Each tooth of a servo motor's stator needs its coil kept off the steel, and this piece does so from the front end of the core to near its middle, where a second piece meets it from the rear. The tooth is 16 mm wide and 42 mm long, between a shoe at radius 56 mm and a yoke at 70 mm, with neighbours every 30°. It takes 36 turns of 1.3 mm wire, wound under tension, fed from a 132 V supply and later varnished; a 0.25 mm film will line the slot and cover the joint between the two pieces. Beyond the core's end there is 14 mm of free room. The winding may run at over 100 °C, and 240,000 pieces are wanted a year.

The piece must stay stiff under tight, hot wire and have thin walls, so I mould it in PPS-GF40. The tool parts at the face that lies on the core.

Two skirts slide down the tooth's flanks, 20 mm each. Two opposing pieces thus leave 2 mm between them, and stack height can vary without their touching. The film bridges that gap. The skirts are 1.3 mm thick and drafted by about half a degree, which also eases them onto the tooth.

Over the core's end lies a saddle 2 mm thick. Its edges are rounded to 1.9 mm, so the wire does not bend over a sharp corner.

Cheeks at shoe and yoke keep the turns in place. The coil builds up to about 10.4 mm above the core, and the cheeks stand 11.5 mm high, inside the 14 mm of room. Their width stops 0.5 mm short of the line between neighbouring teeth.

The part in CadQuery (millimetres):

```python
"""Insulator. Half a bobbin. Its origin lies on the motor's axis, level with the end of the stack."""

import math
import cadquery as cq

TEETH, SHEET_T, SHEETS = 12, 0.35, 120  # thin sheet keeps the iron cool at the rated 250 Hz
STACK = SHEETS * SHEET_T  # the die gauges the strip, and adds or drops sheets to hold this height within 0.25
TOOTH_W = 16
SHOE_R = 56
YOKE_R = 70
LINER_T, SADDLE_T, CHEEK_H, SKIRT, COIL_GAP = 1.3, 2, 11.5, STACK / 2 - 1, 0.5

HALF_PITCH = 180 / TEETH


def sector_width(r, gap):
    """Half the width of a tooth's sector at r, less a gap."""
    return r * math.tan(math.radians(HALF_PITCH)) - gap


WINDING_R0, WINDING_R1, BARREL = SHOE_R + LINER_T, YOKE_R - LINER_T, TOOTH_W / 2 + LINER_T  # the room for the wire, inside the bobbin

r0, r1, side = WINDING_R0, WINDING_R1, TOOTH_W / 2
w0, w1 = sector_width(SHOE_R, COIL_GAP), sector_width(r1, COIL_GAP)


def skirt_section(z, inset):
    """A skirt's outline at height z, drawn in by inset on every side."""
    outer, inner = 0.5 - inset, 0.3 + inset  # corner radii
    return (
        cq.Workplane("XY", origin=(0, 0, z))
        .moveTo(SHOE_R + 0.5, side + inset)
        .lineTo(YOKE_R - 0.5, side + inset)
        .tangentArcPoint((outer, outer))
        .lineTo(YOKE_R - inset, w1 - inset)
        .lineTo(r1 + inset, w1 - inset)
        .lineTo(r1 + inset, BARREL + 0.3)
        .tangentArcPoint((-inner, -inner))
        .lineTo(r0 + 0.3, BARREL - inset)
        .tangentArcPoint((-inner, inner))
        .lineTo(r0 - inset, w0 - inset)
        .lineTo(SHOE_R + inset, w0 - inset)
        .lineTo(SHOE_R + inset, side + 0.5)
        .tangentArcPoint((outer, -outer))
        .close()
        .val()
    )


# skirts
draft = SKIRT * math.tan(math.radians(0.52))
skirt = cq.Workplane(obj=cq.Solid.makeLoft([skirt_section(0, 0), skirt_section(-SKIRT, draft)], True))

# cheeks
shoe_cheek = (
    cq.Workplane("XY")
    .center(SHOE_R + LINER_T / 2, 0)
    .rect(LINER_T, 2 * w0)
    .extrude(CHEEK_H, taper=0.6)
)
yoke_cheek = (
    cq.Workplane("XY")
    .center(YOKE_R - LINER_T / 2, 0)
    .rect(LINER_T, 2 * w1)
    .extrude(CHEEK_H, taper=0.6)
)

saddle = (
    cq.Workplane("YZ")
    .workplane(offset=SHOE_R + LINER_T / 2)
    .rect(2 * BARREL, SADDLE_T, centered=(True, False))
    .extrude(YOKE_R - SHOE_R - LINER_T)
    .edges("|X and >Z")
    .fillet(1.9)
)

insulator = (
    saddle
    .union(shoe_cheek)
    .union(yoke_cheek)
    .union(skirt)
    .union(skirt.mirror("XZ"))
)

result = insulator
```
